- Passes the push of an eccentric to a sliding plate in the palm of a powered hand.
- Datum: the flange face at the eccentric's foot, z up.
- Eccentric: hardened steel, 9.95 mm across, with a 0.5 mm root radius. A crank closes it off at z 4.3.
- Plate: aluminium, z 0.7 to 3.7. Its window is 15 mm along the push and 15.3 mm across, with 4.1 mm corner radii.
- Within the window the shoe shifts 0.9 mm one way and 0.8 mm the other, across the push.
- Load: 790 N at full grip. The eccentric turns 85 degrees at up to 210 degrees a second, 250,000 times.
- Greased; 200 a year.

The eccentric alone would touch the plate along a line. The shoe turns that into a round bearing and a flat one. Phosphor bronze runs well against the hardened steel, and on the greased plate it shifts less than 2 mm.

Outside it measures 14.95 x 13.6 mm. That leaves 0.05 mm along the push, so little movement is lost, and the full 1.7 mm of shift across it. The corners repeat the window's 4.1 mm. Between them each flat is 5.4 mm long, and on the 3 mm plate it bears 790 / (5.4 x 3) = 49 MPa. The 10 mm bore, less its chamfers, bears 790 / (10 x 2.4) = 33 MPa.

The height is 3.6 mm, from z 0.6 to 4.2, so the shoe stays 0.1 mm under the crank. But nothing holds it up at z 0.6: it can sink to the flange, where bore chamfers of 0.3 mm would ride on the 0.5 mm root radius. So the chamfers are 0.6 mm, which clears the radius, and both ends have them, so that the shoe fits either way up. A flat of the sunken shoe bears 790 / (5.4 x 2.9) = 50 MPa. Outline and bore are milled in one set-up to keep them square, then the piece is faced to thickness.

The model, in FreeCAD:

```python
"""Cam shoe. x runs along the push; z 0 is its underside, 0.6 above the flange face. SHOE_Z counts from 3.6 below that face."""

import FreeCAD as App
import Part
from FreeCAD import Vector

LEAD = 0.6  # lead-in of the bore: clears the eccentric's 0.5 root radius when the shoe lies on the flange
RUN = 0.05  # play of running fits
ECCENTRIC_D = 10
SHOE = (15, 13.6, 4.1)
SHOE_Z = (4.2, 7.8)

(long, wide, corner), high = SHOE, SHOE_Z[1] - SHOE_Z[0]

shoe = Part.makeBox(long - RUN, wide, high, Vector((RUN - long) / 2, -wide / 2, 0))
uprights = [e for e in shoe.Edges if e.BoundBox.ZLength > high / 2]
shoe = shoe.makeFillet(corner, uprights)

shoe = shoe.cut(Part.makeCylinder(ECCENTRIC_D / 2, high))
rims = [e for e in shoe.Edges if isinstance(e.Curve, Part.Circle) and abs(e.Curve.Radius - ECCENTRIC_D / 2) < 0.001]
shoe = shoe.makeChamfer(LEAD, rims)

result = shoe
Part.show(result)
```
